- Draws a drone's plug-in arm against its socket. Tightened by hand, often, outdoors.
- Datum: the socket's end face, z = 0; plus runs over the socket, minus along the arm.
- Socket: outside thread M58 x 1.5, 12 mm long from z = 0.
- Arm: 50 mm tube. A collar 53.8 mm across is bonded to it from z = -14 to 0 and is what the nut must pull on.
- The collar carries a greased O-ring, 52 x 1.5 mm, centred at z = -8, which stands 55.0 mm across. It should drag on the nut and keep it from shaking loose, and the thread must not cut it.
- Room: z = -19 to +12, between a skid clamp and a fairing.
- A strong hand gives 10 N m. The arm's bending goes into the socket, not into this part.
- 200 a year.

Everything here is round, so the nut is turned from 6061-T6 and anodised. It is 27 mm long and 62 mm across.

A 3 mm lip with a 50.6 mm bore passes the tube and bears on the collar's back. The thread starts 2 mm before the socket's face and engages over 10 mm.

The O-ring runs in a 54.6 mm seat. That leaves (54.6 - 52) / 2 = 1.3 mm for the 1.5 mm cord, a squeeze of 13%. The thread's crests are at 56.6 mm and pass 0.8 mm clear of the ring on each side. A 20 degree cone with a rounded edge leads it into the seat.

Two shallow grooves bound the knurled grip. Under the one over the thread the wall is 1.2 mm, or 223 mm². At 10 N m the nut pulls about 10 / (0.2 x 0.058) = 860 N, which is 4 MPa there.

The model, in OpenSCAD:

```openscad
// Union nut. Knurled, tightened by hand: it draws the arm's collar (the ferrule) against the socket.
//
// Here z = 0 is the lip's outer face, which lies at z = -17 from the socket's end face; plus runs toward the socket.

$fn = 180;

UNION_M = 58;
UNION_THREAD = 12;
NUT_D = 62;
NUT_LIP = 3;
NUT_GRIP = 10;
NUT_BORE = 50.6;
NUT_MINOR = 56.6;
FERRULE_L = 14;

// the rings on both sides of the knurl: where they begin; diameter, width
NUT_GROOVE_Z = [4, 21];
NUT_GROOVE = [60.4, 2];

// the O-ring's seat in the nut, and its lead-in with a rounded edge (ISO 3601-2)
NUT_SEAT = 54.6;
NUT_SEAT_END = 10.5;
NUT_LEAD_ANGLE = 20;
NUT_LEAD_R = 2;

NUT_L = NUT_LIP + FERRULE_L + NUT_GRIP;
NUT_LEAD_END = NUT_SEAT_END + (NUT_MINOR - NUT_SEAT) / 2 / tan(NUT_LEAD_ANGLE);

// A solid of revolution about z from corners [diameter, z].
module turned(profile) {
    rotate_extrude()
        polygon([for (p = profile) [p[0] / 2, p[1]]]);
}

root = NUT_GROOVE[0];
wide = NUT_GROOVE[1];
rings = [for (z = NUT_GROOVE_Z) each [[NUT_D, z], [root, z], [root, z + wide], [NUT_D, z + wide]]];

// the rounded edge, from the lead-in's cone down to the seat
lead_steps = 6;
lead_z = NUT_SEAT_END - NUT_LEAD_R * tan(NUT_LEAD_ANGLE / 2);
lead_edge = [
    for (i = [0 : lead_steps])
        let (a = NUT_LEAD_ANGLE * (1 - i / lead_steps))
        [NUT_SEAT + 2 * NUT_LEAD_R * (1 - cos(a)), lead_z + NUT_LEAD_R * sin(a)]
];

turned([
    [NUT_BORE, 0],
    [NUT_D - 2, 0],
    [NUT_D, 1],
    each rings,
    [NUT_D, NUT_L - 1],
    [NUT_D - 2, NUT_L],
    [UNION_M, NUT_L],
    [UNION_M, NUT_L - UNION_THREAD],
    [NUT_MINOR, NUT_L - UNION_THREAD],
    [NUT_MINOR, NUT_LEAD_END],
    each lead_edge,
    [NUT_SEAT, NUT_LIP],
    [NUT_BORE, NUT_LIP]
]);
```
